An aluminium specimen carrier must hold solvent until it is pushed home in its chamber, then drain slowly. This part opens and shuts its drain.

Distances run back from the carrier's front face, along an 8 mm blind bore, 78.1 mm deep:
- 20 mm: an M3 stop screw enters from below; its tip ends 2.4 mm from the bore's axis;
- 70.1 mm: a 0.75 mm drain hole enters from above, with a 3 mm outlet opposite;
- 77 mm: a 3 mm breather hole enters from below, so that no liquid is trapped behind the part;
- bore floor: a compression spring, 4.4 mm outside, 15 mm long when the carrier is home and 18 mm when it is out.

A fixed pin in the chamber reaches 4.6 mm behind the front face when the carrier is home. It should move the part 3 mm and open the drain; allow 1 mm of extra travel. The spring shuts the drain again. Slight weeping is allowed. It works in ethanol, acetone and liquid CO2. Needed: 120 a year.

A spool in the bore needs no rubber, which liquid CO2 would swell. It is stainless 316, 7.96 mm in the 8 mm bore; the 0.04 mm clearance slides freely and only weeps.

Its length is 72 mm, so when the pin holds the nose at 4.6 mm the tail is 1.5 mm short of the bore's floor, which leaves room for the extra travel. A waist 2 mm wide and 6.6 mm across then lies exactly at the drain hole and lets solvent round to the outlet. With the carrier out, the waist sits 3 mm forward, and 1.6 mm of full-diameter land covers the hole's edge.

A second waist, 4.4 mm across and 7 mm wide, straddles the stop screw: 3 mm of screw, 3 mm of travel and 1 mm spare. The tail has a 4.7 mm pocket, 13.5 mm deep, which guides the spring and leaves 0.95 mm of wall under the drain waist.

The part is turned, then ground to fit.

CAD program (build123d, mm):

```python
"""Slider: z = 0 is its nose, 4.6 mm behind the carrier's front face when the carrier is home; the tail is toward -z."""

from collections import namedtuple
from build123d import *

Thread = namedtuple("Thread", "name d pitch core")
M3 = Thread("M3", 3, 0.5, 2.5)
EDGE = 0.5
FINE_EDGE = 0.3
DOOR_SEAT = -53
SEAL_T = 3.4
FILL_Z = 25
DRAIN_PORT_Z = -42
PIN_D = 3
DOOR_SPIGOT_L = 3
DOOR_HOLE_L = 19
BOAT_L = 80.5
SPIGOT_L = 20
BOAT_FRONT = DOOR_SEAT - SEAL_T + DOOR_SPIGOT_L - DOOR_HOLE_L + SPIGOT_L + BOAT_L
DRAIN_Z = DRAIN_PORT_Z - BOAT_FRONT  # the drain hole, from the front face of the carrier, here called the boat
SLIDER_D = 7.96
SLIDER_L = 72
SLIDER_TRAVEL = 3
OVER_TRAVEL = 1
STOP_Z = -20
STOP_WAIST_D, DRAIN_WAIST_D, DRAIN_WAIST_W, POCKET_D, POCKET_L = 4.4, 6.6, 2, 4.7, 13.5
SLIDER_NOSE = FILL_Z - PIN_D / 2 - BOAT_FRONT
STOP_WAIST = (STOP_WAIST_D, STOP_Z - SLIDER_NOSE - M3.d / 2 - SLIDER_TRAVEL, STOP_Z - SLIDER_NOSE + M3.d / 2 + OVER_TRAVEL)
DRAIN_WAIST = (DRAIN_WAIST_D, DRAIN_Z - SLIDER_NOSE - DRAIN_WAIST_W / 2, DRAIN_Z - SLIDER_NOSE + DRAIN_WAIST_W / 2)
CUT = Mode.SUBTRACT


def barrel(d, z0, z1, edge=EDGE):
    """The outline of a cylinder with both edges chamfered."""
    return [(d - 2 * edge, z0), (d, z0 + edge), (d, z1 - edge), (d - 2 * edge, z1)]


def turned(outline, mode=Mode.ADD):
    """Revolves an outline of (diameter, z) about z."""
    with BuildSketch(Plane.XZ) as section:
        Polygon((0, outline[0][1]), *[(d / 2, z) for d, z in outline], (0, outline[-1][1]), align=None)
    revolve(section.sketch.faces(), Axis.Z, mode=mode)


def rod(d, z0, z1, mode=Mode.ADD):
    with Locations((0, 0, (z0 + z1) / 2)):
        Cylinder(d / 2, abs(z1 - z0), mode=mode)


def bore(d, z0, z1):
    rod(d, z0, z1, CUT)


def waist(from_d, d, z0, z1):
    """Turns a groove in a round piece."""
    bore(from_d + 1, z0, z1)
    rod(d, z0, z1)


with BuildPart() as slider:
    turned(barrel(SLIDER_D, -SLIDER_L, 0, FINE_EDGE))
    waist(SLIDER_D, *STOP_WAIST)
    waist(SLIDER_D, *DRAIN_WAIST)
    bore(POCKET_D, -SLIDER_L, POCKET_L - SLIDER_L)  # takes the spring

result = slider.part
```
